A drone's two wings slide onto a loose carbon joiner, 13.9 mm in diameter and 700 mm long, that crosses the fuselage. If it creeps to one side, one wing is left with too little of it. Design the stop that goes inside each wing spar.

The spar is a carbon tube with a 14 mm bore. Its inner end is the datum. With the joiner centred, the joiner's end lies 243 mm inside, and your stop's face belongs at 244 mm. The stop is put in from that inner end, and the bore is free for 400 mm beyond its face. It stays for the life of the wing.

The joiner weighs 43 g, so flight loads are near 1 N. The real load is someone shoving the wing home, say 50 N. Weight out in the wing should be kept low. Two per aircraft makes 600 a year.

Fifty newtons on a bonded plug is little, so the aim is a light piece with enough glue area that always sits straight. It is printed in PA12 powder, standing on its closed end.

The outside is drawn at 13.7 mm, 0.3 mm under the 14 mm bore. The joiner's own 13.9 mm would be too tight for this process: powder printing holds about ±0.2 mm, so a plug could come out at 14.1 mm, 0.1 mm too big to go in. At 13.7 mm, prints measure 13.5 to 13.9 mm and leave 0.05 to 0.25 mm all round for adhesive. A length of 15 mm keeps the plug from tilting as it is pushed down the tube. The bond is then about 610 mm², so the shove gives 0.08 MPa.

The face toward the joiner is closed and 2 mm thick. Behind it the plug is a cup with a 1.8 mm wall, open at the far end so that loose powder falls out. This roughly halves the weight of a solid plug, to about 1.2 g. The open end goes in first, and its 0.8 mm chamfer helps it enter the spar.

CAD program (CadQuery, mm):

```python
"""Main stop plug."""

import cadquery as cq

SPARS = [(47, 16, 14, 800, 700), (171, 14, 12, 530, 500)]
GLUE_PLAY = 0.3  # under the spar's bore, for adhesive and the powder print's ±0.2
STOP_L = 15


def turned(corners):
    """A profile of (radius, z), revolved about Z."""
    return cq.Workplane("XZ").polyline(corners).close().revolve(360, (0, 0), (0, 1))


def make_stop_plug(joiner):
    """Bonded into a spar just beyond the joiner's end, which its closed face at z = 0 stops."""
    r = (joiner - GLUE_PLAY) / 2
    return turned([(0, 0), (r, 0), (r, STOP_L - 0.8), (r - 0.8, STOP_L), (r - 1.8, STOP_L), (r - 1.8, 2), (0, 2)])


_, _, joiner, *_ = SPARS[0]
main_stop = make_stop_plug(joiner)

result = main_stop
```
